Background: a mobile robot has a steel base plate and, above it, an aluminium deck that carries a tall frame. Six of these parts hold the two apart and tie them together.

- Distance from the plate's top to the deck's underside: 106 mm.
- Both have a plain 6.6 mm hole at each place, in line.
- Below lies 4 mm of plate. Above lie 5 mm of sheet at two places, and 7 mm at the four that also hold the frame.
- When a guest pushes the robot's head sideways with 100 N, each of those four is pulled or pressed with up to 270 N.
- The deck must come off from above without the lower joint coming loose.
- Indoor use, no water.
- 720 a year.

Two separate joints in line, one from each side, mean a pillar with its own thread at each end. A through bolt in a tube would come loose below whenever the deck is lifted.

The length is the given 106 mm. Each end is tapped M6, 16 mm deep, with the core hole 3 mm deeper for the tap. An M6 x 20 screw through 7 mm of sheet reaches 13 mm in, and an M6 x 16 through the 4 mm plate reaches 12 mm. That is two diameters of thread, ample in aluminium, and neither screw bottoms.

I use Ø16 bright bar of 6061 and leave its outside as it comes, but for two spanner flats. The ring round the thread is 5 mm wide and covers the 6.6 mm holes well. At 270 N its 173 mm² carries under 2 MPa. Turning squares both ends, which sets the deck parallel to the plate, and leaves a 0.5 mm chamfer.

The lower joint has to stay tight even when an upper screw sticks. Such a screw turns the pillar the way that unscrews it below; with a plain round outside only friction would resist, and a spanner would find no hold. So I mill two flats, 13 mm across and 10 mm long, from 6 to 16 mm below its upper end, where a spanner holds it while either screw is turned. The 154 mm² left there still carry 270 N at under 2 MPa.

The part in CadQuery (millimetres):

```python
"""Deck spacer."""

import cadquery as cq

PITCH = {3: 0.5, 4: 0.7, 5: 0.8, 6: 1}
PLATE_Z = 70
PLATE_T = 4
PLATE_TOP = PLATE_Z + PLATE_T
DECK_Z = 180
SPACER_D = 16
SPACER_FLATS = (13, 10, 6)  # for a spanner: size across, length, and distance from the upper end


def tapped(body, face, d, depth):
    """Blind threads, with the core hole three pitches deeper."""
    body = body.faces(face).workplane(origin=(0, 0, 0)).hole(d, depth)
    return body.faces(face).workplane(origin=(0, 0, 0)).hole(d - PITCH[d], depth + 3 * PITCH[d])


d = SPACER_D
length = DECK_Z - PLATE_TOP
thread = 6
depth = 16

rod = cq.Workplane("XY").circle(d / 2).extrude(length).faces("<Z or >Z").edges().chamfer(0.5)
for face in (">Z", "<Z"):
    rod = tapped(rod, face, thread, depth)

across, flat_length, below = SPACER_FLATS
flats = (  # held here, the pillar stays tight below
    cq.Workplane("XY", origin=(0, 0, length - below))
    .pushPoints([(s * (across + d) / 2, 0) for s in (-1, 1)])
    .rect(d, d)
    .extrude(-flat_length)
)

result = rod.cut(flats)
```
